This part houses the corer of a soil-sampling tool and hangs from the tool's frame, whose flat foot is the datum; two are made a year. The frame has a 26 mm socket, 10.5 mm deep, with M2.5 screws from both sides 5 mm above the foot; below the foot come a motor with its face at 31 mm (16 × 44 mm, standing upward, with an 8 mm boss, two M2 threads at ±6.25 mm and a 35 mm lead screw pointing down), a corer 23.9 mm across that slides by 20 mm and ends 105 mm down when it is out, a 3 × 28 mm cross pin at 71 mm that must sit tight, and at the mouth, 110 mm down, an adjustable ring with an M25 × 1 thread, 3.5 mm long. The corer pushes with up to 80 N, in dry soil.

Motor, corer and ring must share one axis, so a single turned tube holds them all. I make it from 6061, 28 mm outside and 120 mm long, and anodise it.

A spigot of 25.98 × 10 mm centres it in the frame, and its shoulder takes the push. Two M2.5 threads in the spigot hold it.

A bulkhead 3 mm thick, left between the two bores, carries the motor. The 20 mm bore above clears the motor. The 24 mm bore below guides the corer with 0.1 mm of play, and through it a driver reaches the motor's screws from the mouth.

At the mouth the M25 × 1 thread is 6.5 mm long, so the 3.5 mm ring can be set further in, by up to 1.5 mm before the corer would touch it. The wall there is still 1.5 mm. The cross pin is pressed into reamed holes of 2.98 mm. In front there is a window of 7.5 × 19 mm.

CAD program (build123d, mm):

```python
"""Barrel. z points up, away from the mouth; the frame's foot lies at z = -19."""

import math
from build123d import *

LEAD_IN = 0.3
PILOT_PLAY = 0.02
CLEAR = {1.6: 1.8, 2: 2.4, 2.5: 2.9, 3: 3.4, 4: 4.5}
SPINDLE_BOSS_D = 8
SPINDLE_SCREW_R = 6.25
FRAME_FOOT = -19
BARREL_D, BARREL_MOUTH, WINDOW_W, WINDOW_Z, WINDOW_R = 28, -129, 7.5, (-91, -72), 1.6
BARREL_SPIGOT_D, BARREL_SPIGOT_L, BARREL_BORES, BULKHEAD, BULKHEAD_T = 26, 10, (20, 24), -50, 3
BARREL_SCREW_Z = FRAME_FOOT + BARREL_SPIGOT_L / 2
BUSH_D = 25
BUSH_THREAD_L = 6.5
CROSS_PIN_HOLE = 2.98
CROSS_PIN_Z = -90


def section(profile):
    """The corners (radius, z) of a turned profile; a third number breaks that corner."""
    points = []
    for k, (r, z, *edge) in enumerate(profile):
        for other in (profile[k - 1], profile[(k + 1) % len(profile)]) if edge else ():
            share = edge[0] / math.dist((r, z), other[:2])
            points.append((r + (other[0] - r) * share, z + (other[1] - z) * share))
        if not edge:
            points.append((r, z))
    return points


def turned(profile):
    """The half section that is revolved about z."""
    with BuildSketch(Plane.XZ) as half:
        with BuildLine():
            Polyline(*section(profile), close=True)
        make_face()
    return half.sketch


def facing(origin, normal, x_dir=None):
    return Plane(origin=origin, x_dir=x_dir, z_dir=normal).location


SPINDLE_HOLES = [(SPINDLE_SCREW_R, 0), (-SPINDLE_SCREW_R, 0)]
UP = (Align.CENTER, Align.CENTER, Align.MIN)


def spindle_motor_seat(depth):
    Cylinder(SPINDLE_BOSS_D / 2, depth, align=UP, mode=Mode.SUBTRACT)
    with Locations(*SPINDLE_HOLES):
        Cylinder(CLEAR[2] / 2, depth, align=UP, mode=Mode.SUBTRACT)


BARREL_TOP = FRAME_FOOT + BARREL_SPIGOT_L
BARREL_OUTSIDE = [(BARREL_D / 2, BARREL_MOUTH, 0.5), (BARREL_D / 2, FRAME_FOOT),
                  ((BARREL_SPIGOT_D - PILOT_PLAY) / 2, FRAME_FOOT), ((BARREL_SPIGOT_D - PILOT_PLAY) / 2, BARREL_TOP, 0.5)]
BARREL_UPPER_BORE = [(BARREL_BORES[0] / 2, BARREL_TOP, LEAD_IN), (BARREL_BORES[0] / 2, BULKHEAD), (SPINDLE_BOSS_D / 2, BULKHEAD)]
BARREL_LOWER_BORE = [(SPINDLE_BOSS_D / 2, BULKHEAD - BULKHEAD_T), (BARREL_BORES[1] / 2, BULKHEAD - BULKHEAD_T),
                     (BARREL_BORES[1] / 2, BARREL_MOUTH + BUSH_THREAD_L), (BUSH_D / 2, BARREL_MOUTH + BUSH_THREAD_L), (BUSH_D / 2, BARREL_MOUTH, LEAD_IN)]


def window_outline():
    with BuildSketch(Plane.XZ) as window:
        with Locations((0, sum(WINDOW_Z) / 2)):
            RectangleRounded(WINDOW_W, WINDOW_Z[1] - WINDOW_Z[0], WINDOW_R)
    return window.sketch


with BuildPart() as barrel:
    revolve(turned(BARREL_OUTSIDE + BARREL_UPPER_BORE + BARREL_LOWER_BORE), Axis.Z)
    with Locations((0, 0, BULKHEAD - BULKHEAD_T)):
        spindle_motor_seat(BULKHEAD_T)
    extrude(window_outline(), BARREL_D / 2, mode=Mode.SUBTRACT)
    with Locations(facing((0, 0, CROSS_PIN_Z), (1, 0, 0))):
        Hole(CROSS_PIN_HOLE / 2)
    with Locations(facing((0, 0, BARREL_SCREW_Z), (1, 0, 0))):
        Hole(2.5 / 2)

result = barrel.part
```
